In three places on a welding robot's arm runs a ring of twelve countersunk screws, sunk 0.3 mm below the floor of a groove. This part covers them against spatter and grinding dust, and must come off by hand for service and go back on. The groove's floor is 145 mm across and 17 mm wide, in a painted aluminium body of 148 mm diameter. One side of the groove is a solid shoulder, the other a foam ring or, in one of the three places, a second shoulder. The neighbouring link turns just beyond the foam, so the cover must not creep that way. That link's housing is 152 mm across, with its cap 175 mm long, and has a side branch of 148 mm diameter, and the cover's way on and off the arm leads over it. 600 a year are needed.

The cover has to stretch over a 148 mm body, grip a 145 mm floor and stand hot spatter. Silicone does all three, and a plain ring can be cut from hose without a mould.

The free bore is 144 mm, 1 mm under the groove. Fitted, it is stretched by 0.7 %, enough to lie snug but easy to peel off with a thumb. Going on over the 148 mm body it stretches by under 3 %. At the two places with foam it must also pass the neighbouring link's housing. Slantwise over housing and branch that is up to about 600 mm round, against 452 mm for the free bore, so there the band stretches by up to a third. Silicone stretches several times as far before it tears. Being a closed ring, the band leaves the arm only at the tool's end, with the torch hose off; while the screws are worked on it can hang on the arm.

The wall is 2 mm in a groove 1.5 deep. The band stands about 0.5 mm proud, which gives a finger an edge to lift. It is 16.8 mm wide and so fills the 17 mm groove with 0.1 mm free on each side. Shoulder and foam, or the two shoulders, then keep it in place, and no glue is needed.

The part in build123d (millimetres):

```python
"""Large band. At its free size, 1 mm under its groove, where shoulder and gap foam keep it."""

import math
from dataclasses import dataclass
from build123d import *

GAP = 2  # between a housing and the link that it turns
EDGE = 0.5  # lead-in
BAND_T = 1.5
BAND_WALL = 2
BEARING_W, PLATE_T, CAN_BACK = 7, 4, 11
RETAINER_NIP = 0.2
MOUNT_LID = 4
CHIP_H = 0.7
AIR_GAP = 0.5
TRACK_T = 1.5
RING_HUB = 4.5
RING_SHIM = 0.3
BOARD_T = 1.6
BOARD_SPACE = 8


@dataclass(frozen=True)
class Joint:
    """One size of joint. z runs from the housing's front face back to the cap; the branch points along +x."""

    name: str
    barrel: int
    wall: float
    branch_at: int
    branch_l: int
    branch_d: int
    blend: int
    seam_at: int
    cap_end: int
    cap_crown: int  # radius of the cap's dome
    cap_tilt: int
    cap_edge: int
    # the socket in which the next link holds the output flange
    socket_d: int
    socket_l: int
    screw: int
    link_screws: int
    screw_ls: tuple  # of the gear, output and link screws
    # hat-type strain wave gear with its crossed roller bearing
    gear: int
    gear_d: int
    gear_l: float
    gear_step: float
    gear_pcd: int
    spline_d: int
    spline_pcd: int
    gear_grams: int
    # frameless motor
    stator_d: int
    stator_l: int
    stack: int
    air_d: int
    rotor_bore: int
    motor_nm: float
    motor_rpm: int
    motor_grams: tuple
    can_d: int
    # shaft, brake and boards
    journal: int
    snap_ring: tuple  # its groove's diameter, its width and its thickness
    spring: tuple  # bore, strip, fitted height and force of the wave spring
    seal_w: int
    tube_bore: int
    tube_bearing_d: int
    shim_d: int
    brake_d: int
    brake_l: int
    brake_nm: float
    brake_grams: int
    board_d: int
    post_pcd: int
    cap_post: int
    mount_screw: int
    # harness
    board_bore: int
    grommet_d: int
    clip_r: float
    lead_d: float  # of the motor's leads
    lead_hole: float

    def __post_init__(self):
        plate = self.gear_l + PLATE_T  # rear face of the bearing plate's flange
        floor = plate + PLATE_T + 1 + self.stator_l + 2
        back = floor + CAN_BACK
        reader = back + self.brake_l + 9
        lid, face = reader + BOARD_T + MOUNT_LID, reader - CHIP_H - AIR_GAP
        self.__dict__.update(
            plate_z=plate, retainer_z=self.gear_l + BEARING_W - RETAINER_NIP, seat_z=plate + PLATE_T, ring_z=plate + PLATE_T + 2 * self.screw + 3,
            stack_z=floor - 2 - (self.stator_l + self.stack) / 2, floor_z=floor, back_z=back,
            nose_z=back + self.brake_l + 1, track_z=face, reader_z=reader, lid_z=lid, shim_z=face - TRACK_T - RING_SHIM, tube_bearing_z=face + RING_HUB + 1, board_z=lid + BOARD_SPACE,
            top_z=lid + BOARD_SPACE + BOARD_T, flange_z=-GAP - self.socket_l, web_z=-self.seal_w - 7, tube_z=-2 * self.seal_w - 1,
            cam_z=3 + round(self.gear * 0.45), teeth_d=round(self.gear * 2.54), bearing_d=self.journal + 12,
            seat_d=self.journal - 1, flats=self.journal - 2.5, nose_d=self.journal - 3, seal_d=self.journal - 3 + 2 * self.seal_w, shaft_bore=self.journal - 5.5,
            tube_seat=self.tube_bore + 2, ring_seat=self.tube_bore + 4, tube_d=self.tube_bore + 5, ring_hub_d=self.tube_bore + 11, boss_d=self.tube_bore + 16, rib_w=self.tube_bore + 17,
            band_d=self.branch_d - 2 * BAND_T, brake_pcd=self.brake_d - 8,
            mount_d=self.can_d + 1, mount_pilot=self.can_d - 4, mount_pcd=self.can_d - 10, skirt_d=self.can_d - 16.5, window_r=round(0.29 * self.can_d),
            register_d=self.barrel - 2 * self.wall + 1, board_flat=self.board_d / 2 - 9)


LARGE = Joint("Large", barrel=152, wall=5, branch_at=85, branch_l=103, branch_d=148, blend=8, seam_at=133, cap_end=175, cap_crown=220, cap_tilt=10, cap_edge=10,
              socket_d=132, socket_l=17, screw=5, link_screws=12, screw_ls=(45, 25, 16),
              gear=32, gear_d=142, gear_l=42, gear_step=13.5, gear_pcd=132, spline_d=110, spline_pcd=100, gear_grams=3000,
              stator_d=115, stator_l=38, stack=25, air_d=87, rotor_bore=72, motor_nm=4.3, motor_rpm=2200, motor_grams=(920, 367), can_d=123,
              journal=30, snap_ring=(29.2, 2.3, 1.5), spring=(35, 0.5, 2, 75), seal_w=4, tube_bore=18, tube_bearing_d=27, shim_d=30,
              brake_d=78, brake_l=21, brake_nm=4, brake_grams=500, board_d=104, post_pcd=86, cap_post=8, mount_screw=40,
              board_bore=18, grommet_d=23, clip_r=18, lead_d=2.7, lead_hole=7.5)


def broken(points, edge=EDGE):
    """An outline of (r, z) with its outer square corners chamfered."""
    turn = math.copysign(1, sum(p[0] * q[1] - q[0] * p[1] for p, q in zip(points, points[1:] + points[:1])))
    out = []
    for before, here, after in zip(points[-1:] + points[:-1], points, points[1:] + points[:1]):
        a, b = Vector(here) - Vector(before), Vector(after) - Vector(here)
        if edge and here[0] > 0 and turn * a.cross(b).Z > 0 and abs(a.normalized().dot(b.normalized())) < 0.3:
            c = min(edge, 0.3 * a.length, 0.3 * b.length)
            out += [tuple(Vector(here) - a.normalized() * c)[:2], tuple(Vector(here) + b.normalized() * c)[:2]]
        else:
            out.append(here)
    return out


def steps(*rows):
    """Points of (r, z) along a stepped shaft or bore, from rows of (diameter, from, to)."""
    return [(d / 2, z) for d, *ends in rows for z in ends]


def ring(bore, outside, z0, z1):
    return steps((outside, z0, z1), (bore, z1, z0))


def outline(points, plane=Plane.XY, radius=0):
    with BuildSketch(plane) as sketch:
        with BuildLine():
            Polyline(*points, close=True)
        make_face()
        if radius:
            fillet(sketch.vertices(), radius)
    return sketch.sketch


def turned(points, edge=EDGE):
    """The half section of a round piece, to be revolved about z."""
    return outline(broken(points, edge), Plane.XZ)


j = LARGE

with BuildPart() as band:
    revolve(turned(ring(j.branch_d - 2 * BAND_WALL, j.branch_d, j.flange_z + 0.1, -GAP - 0.1), 0), Axis.Z)

result = band.part
```
